Job: keep fingers and dropped screws off a twelve-way, 400 V terminal strip, while the electrician can still read the wiring through it. It comes off for service.

Measure from the strip's centre, x along it, y up. The strip's foot is 166 × 32. Barriers stand every 12 mm from x -72 to 72 over the full width, and all end at one height. The terminal screws sit between them at y ±8.5, with their heads 4 mm lower. Two posts end level with the barriers, at (-78, 7) and (78, -7), each with a pilot hole for a 2.2 mm tapping screw with a 4.2 mm head. Wires leave along both long sides, below barrier height. Room allows 175 × 40.

Allow for a finger pressing with 10 N. The plastic must not feed a flame. 3,000 a year, indoors.

Barriers and posts end at one level, so the cover can be a flat sheet. It has to be clear and self-extinguishing, which points to polycarbonate in a V0 grade.

The barriers support it every 12 mm, so 1 mm is enough. A 10 N finger in mid-span, carried by a 12 mm wide strip, gives (10 × 12 / 4) / (12 × 1² / 6) = 15 MPa, well within what polycarbonate stands. The ends are the weak spot: they reach 10 mm past the last barriers, and two of the corners have no post beneath them. The same finger at the very edge there gives (10 × 10) / (12 × 1² / 6) = 50 MPa, still under polycarbonate's yield of about 60 MPa, but not by much.

At 166 × 32 mm it matches the strip's foot. It covers every screw head and leaves the wire mouths below it open. Corners are rounded to 2 mm.

Two 3 mm holes sit over the posts. They leave 0.8 mm of play on the 2.2 mm screws, and the 4.2 mm heads still cover them. The holes lie on opposite sides of the centreline, so the sheet also fits turned end for end. With no bends or ribs, a steel-rule die cuts it in one stroke.

The model, in OpenSCAD:

```openscad
// Terminal cover.

$fn = 96;

PLASTIC_SHEET = 1;
STRIP_L = 166;
STRIP_W = 32;
STRIP_R = 2;
STRIP_END = 78;
COVER_POSTS = [for (s = [-1, 1]) [s * STRIP_END, -s * 7]];
POST_HOLE_D = 3;
eps = 0.01;

module rounded_rectangle(l, w, r) {
    offset(r = r)
        square([l - 2 * r, w - 2 * r], center = true);
}

difference() {
    linear_extrude(height = PLASTIC_SHEET)
        rounded_rectangle(STRIP_L, STRIP_W, STRIP_R);

    for (at = COVER_POSTS)
        translate([at[0], at[1], -eps])
            cylinder(d = POST_HOLE_D, h = PLASTIC_SHEET + 2 * eps);
}
```
